- Carries the handlebar and controls of a hanging gripper. Datum: the gripper's vertical 30 mm stem; the operator stands toward -y.
- A collar 50 mm across is welded on top and clamps the stem.
- Handlebar saddles: M6 screws at x = -105 and -5, y = -111 and -153.
- Control box, 80 x 60 mm, front edge at y = -95: M5 at (-155, -61) and (-115, -61).
- Hand valve, 80 x 64 mm: M5 at (99, -40) and (161, -40).
- Selector, 70 x 30 mm: M5 at (-56, 60) and (-4, 60).
- Stop valve, 36 x 26 mm: M5 at (11, -72) and (29, -72).
- Balance weight, 1.5 kg, 130 x 60 mm, below: M6 at (-18, 172) and (72, 172).
- Load: 90 N of hand force, up to 243 mm in front of the stem's axis.
- Every gram hangs on the ropes; 60 a year.

All the neighbours stand on one level, so the deck is a flat plate. Its outline follows them: a lobe toward the operator for the saddles, wings for the box and the hand valve, and a tail for the balance weight. What lies between is cut away, because it would only add hanging mass. All corners have a 15 mm radius, as hands work around them.

The material is 5052-H32, light and easy to weld to the collar. Strength decides little: even if only a strip as wide as the collar carried the 90 N, it would see 90 x 218 / 533 = 37 MPa. I choose 8 mm so that the bar feels firm and the plate stays flat when the collar is welded.

The stem passes a 30.5 mm hole, and the collar does the locating. Screws enter from below for the controls and from above for the weight, through plain clearance holes. Laser cutting makes the outline and the holes are drilled, so no bending is needed.

The part in build123d (millimetres):

```python
"""Deck."""

from build123d import *

CLEAR = {4: 4.5, 5: 5.5, 6: 6.6, 8: 9, 10: 11, 12: 13.5, 16: 17.5, 20: 21}
STEM_D = 30
DECK_T = 8
DECK_W = 360
DECK_FRONT = -165
DECK_BACK = 85
DECK_R = 15
DECK_LOBE = (-120, 10)
WEIGHT_AT = (27, 172)
WEIGHT_L = 130
WEIGHT_W = 60
WEIGHT_BOLT = 45
BAR_Y = -132
CLAMP_BOLT = 21
CLAMP_X = (-105, -5)
BOX_AT = (-135, -95)
BOX_SCREWS = ((-20, 34), (20, 34))
RIGHT = (1, 0, 0)
LEFT = (-1, 0, 0)
AWAY = (0, 1, 0)
NEAR = (0, -1, 0)
UP = (0, 0, 1)
VALVE_EDGE = 9
VALVES = {
    "Manifold": (40, 50, 70, None, [(-20, 0, 22, LEFT, 10), (20, 12, 18, RIGHT, 10), (20, -12, 42, RIGHT, 10)]),
    "Amplifier": (60, 60, 60, (56, 35), [(-30, 14, 42, LEFT, 10), (-30, -14, 22, LEFT, 10), (30, 0, 20, RIGHT, 4)]),
    "Speed limiter": (50, 30, 40, (22, 20), [(25, 0, 22, RIGHT, 10), (-25, 0, 22, LEFT, 10)]),
    "Brake relay": (70, 44, 27, None, [(10, -22, 14, NEAR, 6), (-35, 0, 14, LEFT, 6), (35, -12, 14, RIGHT, 4), (35, 12, 14, RIGHT, 4), (10, 22, 14, AWAY, 4), (-10, 22, 14, AWAY, 4)]),
    "Hand valve": (80, 64, 56, (34, 22), [(-40, 18, 36, LEFT, 10), (-40, -22, 14, LEFT, 6), (-40, -22, 40, LEFT, 4), (-28, 16, 56, UP, 10), (10, 32, 20, AWAY, 4), (-40, -4, 14, LEFT, 6),
                                          (-25, 32, 44, AWAY, 4), (28, 32, 20, AWAY, 4), (-25, 32, 14, AWAY, 4)]),
    "Selector": (70, 30, 44, (24, 14), [(-35, 0, 12, LEFT, 4), (-35, 0, 32, LEFT, 4), (35, 0, 30, RIGHT, 4), (35, 0, 12, RIGHT, 4)]),
    "Brake switch": (36, 26, 48, (22, 14), [(18, 0, 40, RIGHT, 4), (0, 13, 30, AWAY, 4)]),
    "Ejector": (76, 56, 62, (36, 30), [(38, 0, 30, RIGHT, 10), (-15, 28, 14, AWAY, 4)]),
    "Release valve": (76, 60, 46, (40, 16), [(0, 30, 34, AWAY, 4), (-20, 30, 34, AWAY, 4), (15, 30, 14, AWAY, 4)]),
}
DECK_VALVES = {"Hand valve": (130, -40), "Selector": (-30, 60), "Brake switch": (20, -72)}


def outline(*points):
    """A face through corners (x, y), or (x, y, radius) where one is rounded."""
    face = Face(Wire.make_polygon([p[:2] for p in points]))
    for x, y, radius in (p for p in points if len(p) == 3):
        face = face.fillet_2d(radius, [face.vertices().sort_by_distance((x, y, 0))[0]])
    return face if face.normal_at().Z > 0 else -face


def holes(points, diameter):
    with Locations(*points):
        Circle(diameter / 2, mode=Mode.SUBTRACT)


def valve_screws(name):
    return [(s * (VALVES[name][0] / 2 - VALVE_EDGE), 0) for s in (1, -1)]


def valve_holes(layout):
    return [(x + dx, y + dy) for name, (x, y) in layout.items() for dx, dy in valve_screws(name)]


half, ledge = DECK_W / 2, BOX_AT[1] - 5
left, right, tail = WEIGHT_AT[0] - WEIGHT_L / 2, WEIGHT_AT[0] + WEIGHT_L / 2, WEIGHT_AT[1] + WEIGHT_W / 2
with BuildPart() as deck:
    with BuildSketch():
        add(outline(*[(x, y, DECK_R) for x, y in (
            (-half, ledge), (DECK_LOBE[0], ledge), (DECK_LOBE[0], DECK_FRONT), (DECK_LOBE[1], DECK_FRONT), (half / 3, -DECK_BACK), (half, -DECK_BACK),
            (half, 0), (right, DECK_BACK), (right, tail), (left, tail), (left, DECK_BACK), (-half, -DECK_R))]))
        Circle(STEM_D / 2 + 0.25, mode=Mode.SUBTRACT)
        holes([(x, BAR_Y + s * CLAMP_BOLT) for x in CLAMP_X for s in (1, -1)], CLEAR[6])
        holes([(BOX_AT[0] + x, BOX_AT[1] + y) for x, y in BOX_SCREWS], CLEAR[5])
        holes(valve_holes(DECK_VALVES), CLEAR[5])
        holes([(WEIGHT_AT[0] + s * WEIGHT_BOLT, WEIGHT_AT[1]) for s in (1, -1)], CLEAR[6])
    extrude(amount=DECK_T)

result = deck.part
```
